This frame carries a robot's upper arm on its turntable. Datum: turning axis at floor level; x forward, z up; millimetres.

Turntable face z 370: M16 threads at (205, ±105), (262, ±88), (-297, ±140), (-297, ±186); 12 dowels at (280, -165), (-262, 165). Shoulder axis along y at z 750. Gearbox seat at y -195: flange 276, pilot 228, twelve M10 on 256. Trunnion seat at y 170: flange 272, pilot 228, eight M8 on 252. Motor plate: M10 at y -287, x ±92, z 409 and 616.

The arm, 286 wide, 292 over its side plates and 299 over their screw heads, swings 60° back and 70° forward. One degree beyond, it hits rubber blocks 65 × 55 × 100 with 36 kN: 230 up the arm, at y -118, feet 231 from its centre line. A balance spring (eye 35 wide, pin 20) pulls 5 kN at x 300, z 465. Shoulder torque peaks at 2,500 N m. Four M20 eye bolts in the cheeks' tops lift the whole robot, about 450 kg. Covers close the cheeks' outer sides, eight M20 cable connectors pass their webs, and a position switch stands on top of the gearbox's cheek. 300 yearly.

The arm needs support on both sides, so the frame is two cheeks on a common sole. They stand 304 mm apart, which leaves 9 mm each side of the arm's casting, 6 mm beside its side plates and 2.7 mm beside their screw heads. At 300 a year with this many bosses, a cored A356 sand casting beats a weldment, and it keeps weight off the turntable.

Each cheek is a tray with a 12 mm web and a deep rim, which is stiff against the arm's sideways pull. The sole is 20 mm thick. Both shoulder seats are cast with 3 mm of stock and bored to 228 mm. Tall bosses on the gearbox side carry the motor plate.

The blocks' ledges are cast into the cheek beside them, so no bracket's screws take the 36 kN. The rear one stands on an ear with a rib back to the gearbox boss. Two lugs, 38 mm apart, take the spring's eye with 1.5 mm to spare at each side.

CAD program (CadQuery, mm):

```python
"""Column."""

import math
import cadquery as cq


def polar(r, angle, x=0, y=0):
    return x + r * math.cos(math.radians(angle)), y + r * math.sin(math.radians(angle))


def bolt_circle(d, count, start=None):
    return [polar(d / 2, (180 / count if start is None else start) + 360 * k / count) for k in range(count)]


def pairs(*points):
    return [(side * x, y) for x, y in points for side in (1, -1)]


def both_sides(*points):
    return [(x, side * y) for x, y in points for side in (1, -1)]


def symmetric(*corners):
    """A closed outline from its right half, given from the bottom up."""
    return [*corners, *((-x, *rest) for x, *rest in reversed(corners))]


def rectangle(x0, x1, y0, y1, r=0):
    return [(x0, y0, r), (x1, y0, r), (x1, y1, r), (x0, y1, r)]


def belt_centres(length, pitch, small, large):
    free = (length - pitch * (small + large) / 2) / 4
    return round(free + math.sqrt(free**2 - (pitch * (large - small) / math.pi) ** 2 / 8), 2)


TOP = 370
SHOULDER_Z = 750
A2_BACK = 60
A2_FORWARD = 70
STOCK = 3
DRAFT = 1.5
COVER_POST = 14
POST_DRAFT = 1
GEAR_65 = dict(d=276, pilot=228, hub_z=52, case_holes=bolt_circle(256, 12))
MOTOR_TEETH = 30
A2_TEETH = 60
A2_CENTRES = belt_centres(864, 8, MOTOR_TEETH, A2_TEETH)
MOTOR_FACE = 55  # from the reducer's input face
PLATE_T = 15
PLATE_HOLES = pairs((92, 115), (92, -92))
STOP_MARGIN = 1  # degrees from the end of a range to its buffer
SWITCH_HOLES = pairs((17, 0))
CHEEK_IN, CHEEK_FLOOR, CHEEK_OUT, SOLE_TOP = 152, 164, 215, 390
NEAR_CHEEK = [(-245, 365, 0), (337, 365, 0), (337, 812, 5), (283, 812, 20), (246, 843, 30), (80, 945, 150), (-85, 945, 150), (-245, 846, 20)]
FAR_CHEEK = [(-245, 365, 0), (222, 365, 0), (186, 560, 60), (192, 622, 14), (236, 604, 30), (300, 644, 40), (355, 596, 6), (355, 818, 8), (296, 818, 30), (66, 945, 150), (-85, 945, 150), (-182, 885, 12), (-245, 885, 8)]
FAR_POCKET = [(-229, 384, 14), (198, 384, 14), (168, 560, 60), (172, 650, 20), (220, 680, 20), (220, 838, 20), (56, 930, 130), (-80, 930, 130), (-229, 836, 14)]
NEAR_HOLLOW, HOLLOW_FLOOR = rectangle(266, 323, 402, 772, 6), 188
NEAR_BEVEL, NEAR_PLUG = 14, (-172, 757)
NOSE_POCKETS = [([(236, 628, 8), (302, 664, 30), (341, 632, 4), (341, 762, 6), (236, 702, 8)], 200), ([(250, 724, 5), (338, 775, 5), (326, 806, 5), (243, 762, 5)], 168)]
SOLE = [(-320, -203, 12), (-298, -214, 12), (315, -214, 0), (315, 58, 10), (236, 214, 10), (-298, 214, 12), (-320, 203, 12), (-320, 116, 6), (-104, 116, 12), (-104, -116, 12), (-320, -116, 6)]
SOLE_HOLES, SOLE_SEAT, SOLE_DOWELS = both_sides((205, 105), (262, 88), (-297, 140), (-297, 186)), 388, [(280, -165), (-262, 165)]
SOLE_HOLE = 18.5
SOLE_WASHER = (17, 30, 0, 3)
SOLE_DRAINS, CHEEK_DRAINS = both_sides((-60, 110), (130, 110)), [(-195, 450), (140, 430), (-170, 790), (165, 800)]  # they also take the fixture's studs
A2_SEAT, TRUNNION_SEAT = 195, 170
SOLE_OPENING = 150
SOLE_COVER_HOLES = bolt_circle(170, 4)
A2_LEADS = [(10, polar(21, -75), (0, 455)), (8, polar(21, -40), (44, 455))]
A3_LEADS, TRUNKS = [(10, polar(21, 55), (22, 492)), (8, polar(21, 145), (-44, 450))], [(12, polar(20, 100), (0, 455)), (12, (0, 0), (-22, 492))]
A2_SWITCH_LEAD, A3_SWITCH_LEAD = (5, polar(21, -10), (88, 455)), (5, polar(21, 20), (44, 445))
NEAR_CONNECTORS, FAR_CONNECTORS = ([place for *_, place in leads] for leads in ((*A2_LEADS, A2_SWITCH_LEAD), (*A3_LEADS, *TRUNKS, A3_SWITCH_LEAD)))
SOCKET_HOLE = 20.5
COLUMN_EARTH = (60, -120)
FEEDING_LEDGE = [(182, 410, 0), (200, 410, 0), (174, 560, 0), (178, 640, 0), (160, 640, 5), (156, 560, 60)]  # along the foot of the far cheek's front rim: it feeds the rim from the sole
COLUMN_COVER_HOLES = [(-216, 405), (183, 405), (-216, 826), (207, 828), (-216, 615), (-12, 917)]
SHOULDER_COVER, SHOULDER_COVER_Y, COVER_WALL = symmetric((240, 373, 12), (240, 842, 16), (82, 940, 170)), 305, 5
SHOULDER_COVER_HOLES = pairs((190, 412), (190, 688), (96, 898))
EYE_Y = 186  # however an eye bolt's ring stands, it clears the arm's side plates by 4
EYES = [(305, -EYE_Y, 809), (325, EYE_Y, 815), (-20, -EYE_Y, 941), (-213, EYE_Y, 882)]
REAR_EYE_BOSS = rectangle(-235, -190, 826, 872, 8)
ROOF_SWITCH = (152, -174)
ANCHOR = (300, 465)
ANCHOR_R = 55
LUG_IN = 19
LUG_OUT = 45
PIN_D = 20
BEAM_IN = 88
BEAM_HALF = 132
A2_BUFFER = (65, 55, 100)
A2_BUFFER_R = 230
BUFFER_LEDGE = [(0, -37, 0), (55, -37, 10), (55, 6, 10), (0, 37, 0)]  # at its root, about the middle of its face, which has the draft of the rim
BUFFER_EAR, EAR_RIB = [(-235, 545, 0), (-235, 790, 0), (-348, 690, 15), (-348, 605, 15)], rectangle(-235, -130, 702, 718)  # of the near cheek, for the rear ledge
A2_TRUNNION_HOLES = bolt_circle(252, 8)
Y, Z = cq.Vector(0, 1, 0), cq.Vector(0, 0, 1)


def on(axis, level, points):
    """Points (x, z) or (x, y) on a workplane set at a level along y or z and facing along that axis."""
    if axis == "y":
        return cq.Workplane("ZX", origin=(0, level, 0)).pushPoints([(z, x) for x, z in points])
    return cq.Workplane("XY", origin=(0, 0, level)).pushPoints(points)


def outline(corners, grow=0):
    """A closed wire through corners (a, b, radius), grown outward or shrunk."""
    if sum(p[0] * q[1] - p[1] * q[0] for p, q in zip(corners, corners[1:] + corners[:1])) < 0:
        corners = corners[::-1]
    points, arcs = [cq.Vector(a, b, 0) for a, b, _ in corners], []
    for k, (point, (*_, r)) in enumerate(zip(points, corners)):
        come, go = (point - points[k - 1]).normalized(), (points[(k + 1) % len(points)] - point).normalized()
        turn = math.atan2(come.cross(go).z, come.dot(go))
        point = point + (come + go).cross(Z) * (grow / (1 + come.dot(go)))
        r = r and max(r + grow * math.copysign(1, turn), 3)
        run = r * math.tan(abs(turn) / 2)
        middle = point + (go - come).normalized() * (r * (1 / math.cos(turn / 2) - 1))
        arcs.append((point - come * run, middle, point + go * run, r))
    path = cq.Workplane("XY").moveTo(arcs[0][0].x, arcs[0][0].y)
    for (_, middle, end, r), following in zip(arcs, arcs[1:] + arcs[:1]):
        if r:
            path = path.threePointArc((middle.x, middle.y), (end.x, end.y))
        path = path.lineTo(following[0].x, following[0].y)
    return path.close()


def prism(corners, axis, start, end, draft=0, edge=0, grow=0):
    """An outline extruded along y or z, narrowing by the draft; edge rounds its far end."""
    flip = 1 if (end > start) == (axis == "z") else -1
    body = outline([(flip * a, b, r) for a, b, r in corners], grow).extrude(abs(end - start), taper=draft)
    if edge:
        body = body.edges(">Z").fillet(edge)
    origin, way = {"y": ((0, start, 0), (0, -flip, 0)), "z": ((0, 0, start), (0, 0, flip))}[axis]
    return cq.Workplane(obj=body.val().moved(cq.Plane(origin, (flip, 0, 0), way).location))


def holes(axis, level, points, d, depth):
    """Drillings from a level; the sign of the depth is their way along the axis."""
    return on(axis, level, points).circle(d / 2).extrude(depth)


def bosses(axis, level, points, d, length, draft=DRAFT):
    """Round bosses, d across at their tips, widening along the axis by the way of length."""
    height = abs(length)
    boss = cq.Solid.makeCone(
        d / 2, d / 2 + height * math.tan(math.radians(draft)), height,
        cq.Vector(0, 0, 0), cq.Vector(0, 0, math.copysign(1, length)),
    )
    return on(axis, level, points).eachpoint(lambda place: boss.moved(place), useLocalCoordinates=True)


def seat(axis, level, points, d, depth, lead=0.8):
    """A bore for a spigot or a bearing, with its lead-in."""
    return holes(axis, level, points, d, depth).union(
        bosses(axis, level, points, d + 2 * lead, math.copysign(lead, depth), -45)
    )


def dowel_slot(level, dowels, d, depth):
    """The second dowel's hole is a short slot that points at the first, so that both go in."""
    (a, b), (x, y) = dowels
    return on("z", level, [(x, y)]).slot2D(d + 2, d, math.degrees(math.atan2(y - b, x - a))).extrude(depth)


def bar(x0, x1, y0, y1, z0, z1):
    return cq.Workplane("XY", origin=(x0, y0, z0)).box(x1 - x0, y1 - y0, z1 - z0, centered=False)


CENTRE = [(0, 0)]
SHOULDER = [(0, SHOULDER_Z)]
A2_PLATE_HOLES = [(x, SHOULDER_Z - A2_CENTRES + y) for x, y in PLATE_HOLES]
A2_PLATE_Y, SHOULDER_POST_Y = A2_SEAT + GEAR_65["hub_z"] + MOTOR_FACE - PLATE_T, SHOULDER_COVER_Y - COVER_WALL - 3


def roof_switch():
    """On the slope of the near cheek, which leans outward by its draft."""
    (x0, z0, _), (x1, z1, _), (x, y) = NEAR_CHEEK[4], NEAR_CHEEK[5], ROOF_SWITCH
    along = cq.Vector(x0 - x1, 0, z0 - z1).normalized()
    up, lean = along.cross(Y), math.tan(math.radians(DRAFT))
    origin = cq.Vector(x, y, z0 + (z1 - z0) * (x - x0) / (x1 - x0)) + up * ((y + CHEEK_IN) * lean)
    return cq.Plane(origin, along, up - Y * lean)


def on_column_front(y, z):
    """On the near cheek's front, which has draft."""
    x = NEAR_CHEEK[1][0] + (y + CHEEK_IN) * math.tan(math.radians(DRAFT))
    return cq.Plane(cq.Plane((x, y, z), (0, 1, 0), (1, 0, 0)).location * cq.Location((0, 0, 0), (0, 1, 0), -DRAFT))


def ledge_root(side):
    """The middle of a ledge's face at its root, turned as the upper arm is when it meets that buffer: side is 1 in front and -1 behind."""
    travel, draft = A2_FORWARD if side > 0 else A2_BACK, (HOLLOW_FLOOR - BEAM_IN) * math.tan(math.radians(DRAFT))
    return (
        cq.Location((0, 0, SHOULDER_Z))
        * cq.Location((0, 0, 0), (0, 1, 0), side * (travel + STOP_MARGIN))
        * cq.Location((side * (BEAM_HALF + A2_BUFFER[2] - draft), -HOLLOW_FLOOR, A2_BUFFER_R))
    )


def column_casting():
    bevel = [(244, -CHEEK_OUT, 0), (345, -CHEEK_OUT, 0), (345, -CHEEK_OUT + NEAR_BEVEL, 0)]
    column = (
        prism(NEAR_CHEEK, "y", -CHEEK_IN, -CHEEK_OUT, DRAFT)
        .cut(prism(bevel, "z", 300, 900))
        .union(prism(FAR_CHEEK, "y", CHEEK_IN, CHEEK_OUT, DRAFT, 4))
        .union(prism(SOLE, "z", TOP - 5, SOLE_TOP).intersect(bar(-400, 400, -CHEEK_IN - 1, CHEEK_IN + 1, 0, 500)))
        .union(bar(303, 315, -CHEEK_IN - 1, LUG_OUT, TOP, 440))
    )
    for side in (1, -1):
        column = column.union(prism(rectangle(-320, -235, TOP - 5, SOLE_TOP + 1), "y", side * CHEEK_IN, side * 206, DRAFT))
    # Pockets, bosses and posts under the covers
    column = (
        column.cut(prism(SHOULDER_COVER, "y", -CHEEK_OUT, -CHEEK_FLOOR, 2, 5, -13))
        .cut(prism(FAR_POCKET, "y", CHEEK_OUT, CHEEK_FLOOR, 2, 5))
        .union(prism(FEEDING_LEDGE, "y", CHEEK_FLOOR - 1, CHEEK_FLOOR + 18, 2))
        .cut(prism(NEAR_HOLLOW, "y", -CHEEK_IN, -HOLLOW_FLOOR, 3, 5))
    )
    for pocket, floor in NOSE_POCKETS:
        column = column.cut(prism(pocket, "y", CHEEK_IN, floor, 3))
    column = (
        column.union(bosses("y", -A2_SEAT - STOCK, SHOULDER, GEAR_65["d"] + 6, A2_SEAT - CHEEK_IN))
        .union(bosses("y", TRUNNION_SEAT + STOCK, SHOULDER, 276, CHEEK_IN - TRUNNION_SEAT))
        .union(bosses("y", -A2_PLATE_Y - STOCK, A2_PLATE_HOLES, 26, A2_PLATE_Y - CHEEK_IN))
        .union(bosses("y", -SHOULDER_POST_Y - STOCK, SHOULDER_COVER_HOLES, COVER_POST, SHOULDER_POST_Y - CHEEK_IN, POST_DRAFT))
        .union(bosses("y", CHEEK_OUT, COLUMN_COVER_HOLES, 26, -(CHEEK_OUT - CHEEK_FLOOR + 1)))
        .union(prism(BUFFER_EAR, "y", -CHEEK_IN, -HOLLOW_FLOOR, DRAFT))
        .union(prism(EAR_RIB, "y", -CHEEK_FLOOR + 1, -A2_SEAT + 2, 2))  # from the ear to the reducer's boss
    )
    for side in (1, -1):
        ledge = prism([(side * x, z, r) for x, z, r in BUFFER_LEDGE], "y", 0, HOLLOW_FLOOR - BEAM_IN, DRAFT)
        column = column.union(cq.Workplane(obj=ledge.val().moved(ledge_root(side))))
    column = column.union(prism(rectangle(-50, 10, 905, 935, 10), "y", -CHEEK_FLOOR + 1, -CHEEK_OUT + 6, DRAFT))
    column = column.union(prism(REAR_EYE_BOSS, "y", CHEEK_FLOOR - 1, CHEEK_OUT - 6, DRAFT))
    for side in (1, -1):
        column = column.cut(bosses("y", side * CHEEK_IN, SHOULDER, GEAR_65["pilot"] - 8, side * 50))
        # Anchor of the balancer
        column = column.union(prism([(*polar(ANCHOR_R, 45 + 60 * k, *ANCHOR), 8) for k in range(6)], "y", side * LUG_IN, side * LUG_OUT))
    return (
        column.union(bar(262, 310, -LUG_OUT, LUG_OUT, TOP, 436))
        .cut(bosses("z", TOP + 7, SOLE_DRAINS, 24, -13, 10))
        .cut(holes("z", TOP - 5, CENTRE, SOLE_OPENING, SOLE_TOP - TOP + 5))
    )


column = (
    column_casting()
    .cut(bar(-400, 400, -400, 400, TOP - 9, TOP))
    .cut(holes("y", -A2_SEAT, SHOULDER, GEAR_65["d"] + 2, -STOCK))
    .cut(holes("y", TRUNNION_SEAT, SHOULDER, 280, STOCK))
    .cut(holes("y", -A2_PLATE_Y, A2_PLATE_HOLES, 28, -STOCK))
    .cut(holes("y", -SHOULDER_POST_Y, SHOULDER_COVER_HOLES, 20, -STOCK))
    .cut(seat("y", -A2_SEAT, SHOULDER, GEAR_65["pilot"], A2_SEAT - CHEEK_IN))
    .cut(seat("y", TRUNNION_SEAT, SHOULDER, GEAR_65["pilot"], CHEEK_IN - TRUNNION_SEAT))
    .cut(holes("y", -A2_SEAT, [(x, SHOULDER_Z + z) for x, z in GEAR_65["case_holes"]], 10, 25))
    .cut(holes("y", TRUNNION_SEAT, [(x, SHOULDER_Z + z) for x, z in A2_TRUNNION_HOLES], 8, -20))
    .cut(holes("y", -A2_PLATE_Y, A2_PLATE_HOLES, 10, 25))
    .cut(holes("y", -SHOULDER_POST_Y, SHOULDER_COVER_HOLES, 6, 15))
    .cut(holes("y", CHEEK_OUT, COLUMN_COVER_HOLES, 6, -14))
    .cut(holes("y", -CHEEK_IN, NEAR_CONNECTORS, SOCKET_HOLE, -13))
    .cut(holes("y", CHEEK_IN, FAR_CONNECTORS, SOCKET_HOLE, 13))
    .cut(holes("y", -LUG_OUT, [ANCHOR], PIN_D, 2 * LUG_OUT))
    .cut(holes("z", TOP, SOLE_HOLES, SOLE_HOLE, SOLE_TOP - TOP))
    .cut(holes("z", SOLE_SEAT, SOLE_HOLES, SOLE_WASHER[1] + 1, 4))
    .cut(holes("z", TOP, SOLE_DOWELS[:1], 12, 14))
    .cut(dowel_slot(TOP, SOLE_DOWELS, 12, 14))
    .cut(holes("z", TOP, SOLE_DRAINS, 7, SOLE_TOP - TOP))
    .cut(holes("z", SOLE_TOP, [COLUMN_EARTH, *SOLE_COVER_HOLES], 6, -12))
    .cut(cq.Workplane(on_column_front(*NEAR_PLUG)).circle(18 / 2).extrude(-17))
    .cut(holes("y", -CHEEK_FLOOR, CHEEK_DRAINS, 7, 2 * CHEEK_FLOOR))
)
for x, y, z in EYES:
    column = column.cut(holes("z", z, [(x, y)], 44, 8)).cut(holes("z", z, [(x, y)], 20, -34))
roof = roof_switch()
column = column.cut(cq.Workplane(roof).pushPoints([(x * 2.5, y) for x, y in SWITCH_HOLES]).circle(5 / 2).extrude(-10))
column = column.cut(cq.Workplane(roof).circle(8 / 2).extrude(-26))

result = column
```
